Trim for the back of each digit of a white and black knit glove that is seen on camera. It carries no load and touches no other part.

Requirements:
- Fifty a year, all alike, in black.
- It sits over a joint, the thumb's knuckle or a finger's middle joint, on stretch knit that curves across the digit at about 22 mm radius on the thumb and middle finger, 15 mm on the ring and little finger and 11 mm on the index. Along the digit the knit runs nearly straight while the hand is open; in a fist it bends to about 10 mm radius over a finger's joint.
- The knit must stay free to stretch round it: cover no more than 8 mm of cloth in any direction.
- Sleeves and pocket linings are dragged over it and must slide off.
- It stays on when the glove is washed by hand.

This is a small black dot that has to stay on and not catch. I print it from PA12 powder and dye it; a mould would not pay for fifty. It is bonded to the knit.

A round shape has no corner to lift, whichever way the cloth pulls. At 6 mm across it keeps inside the 8 mm limit. It stands 2.5 mm high, and a 2 mm radius round the top leaves only about half a millimetre of upright side for a sleeve to meet.

The underside is hollowed to 22 mm radius. A flat one would stand 0.2 mm off the cloth at its edges, just where peeling starts. The hollow does not cure this everywhere: on the index its sides still stand about 0.2 mm off, on the ring and little finger about 0.1 mm, and along a finger the underside is straight, so in a fist the cloth bends away by nearly 0.5 mm at both ends. The bond must therefore be a flexible textile adhesive that reaches the edge all round, with the knit pressed up against the underside until it has set. I still have to flex and hand-wash one bonded finger before the rest are done.

CAD program (build123d, mm):

```python
"""Stud."""

from build123d import *

STUD_D, STUD_H, STUD_EDGE = 6, 2.5, 2
SEAT_R = 22  # hollow under what is bonded to the cloth
POD_L = 19


def hollow_seat():
    """Hollows the underside to the cloth's curve."""
    with Locations((0, 0, -SEAT_R)):
        Cylinder(SEAT_R, 2 * POD_L, rotation=(90, 0, 0), mode=Mode.SUBTRACT)


with BuildPart() as stud:
    with BuildSketch(Plane.XY.offset(-1)):
        Circle(STUD_D / 2)
    extrude(amount=STUD_H + 1)
    fillet(stud.edges().sort_by(Axis.Z)[-1], STUD_EDGE)
    hollow_seat()

result = stud.part
```
